- Pin on which a glass incubator door turns, through 99°.
- Datum: the top face of the upper of two fixed ears. Each ear is 2 mm thick with a reamed 5.0 mm hole; the lower ear's underside lies 54.8 mm below the datum.
- Between the ears turns a hinge leaf, 50 mm high, with a 5.0 mm bore.
- The pin goes in from above, once the door is held in place, and must then stay put without turning or creeping out.
- Load: 45 N sideways from the door's weight.
- It sees up to 180 °C and is wiped with 70 % ethanol.
- Two hinges per incubator, 3,000 pins a year.

Strength isn't the question: even if one ear took the full 45 N, the shear would be 45/18.9 = 2.4 MPa. The pin has to turn freely in the leaf and yet sit tight in the base.

So it has two diameters. The 4.9 mm shank has 0.1 mm of play in the leaf and the lower ear. Under the head, a 2 mm long neck is knurled to 5.06 mm and pressed into the upper ear. It grips there, and only the leaf turns.

The head is 7 mm wide and stops on the ear. It is domed, so no sharp rim meets the hand or the wiping cloth. The shank ends flush with the lower ear, with a 0.4 mm chamfer to find the holes.

Cold heading from stainless 304 wire wastes almost nothing. The head holds about 158 mm³, which is 8.4 mm of wire or 1.7 diameters, so one blow forms it.

CAD program (OpenSCAD, mm):

```openscad
// Hinge pin.

$fn = 96;

HINGE_PIN = 5;
EAR_T = 2;
LEAF_H = 50;
HINGE_SHANK = HINGE_PIN - 0.1;
HINGE_H = LEAF_H + 2 * EAR_T + 0.8;

module pin_outline() {
    shank = HINGE_SHANK / 2;
    neck = HINGE_PIN / 2 + 0.03;
    head = 3.5;
    top = 5;
    rim = 3;
    dome_r = (head^2 + (top - rim)^2) / (2 * (top - rim));
    dome_a = asin(head / dome_r);
    steps = 24;
    dome = [for (i = [0 : steps - 1])
        let (a = dome_a * i / steps)
        [dome_r * sin(a), top - dome_r * (1 - cos(a))]];

    polygon(concat(dome, [
        [head, rim],
        [head, 0],
        [neck, 0],
        [neck, -EAR_T],
        [shank, -EAR_T - 0.3],
        [shank, 0.4 - HINGE_H],
        [shank - 0.4, -HINGE_H],
        [0, -HINGE_H]
    ]));
}

rotate_extrude() pin_outline();
```
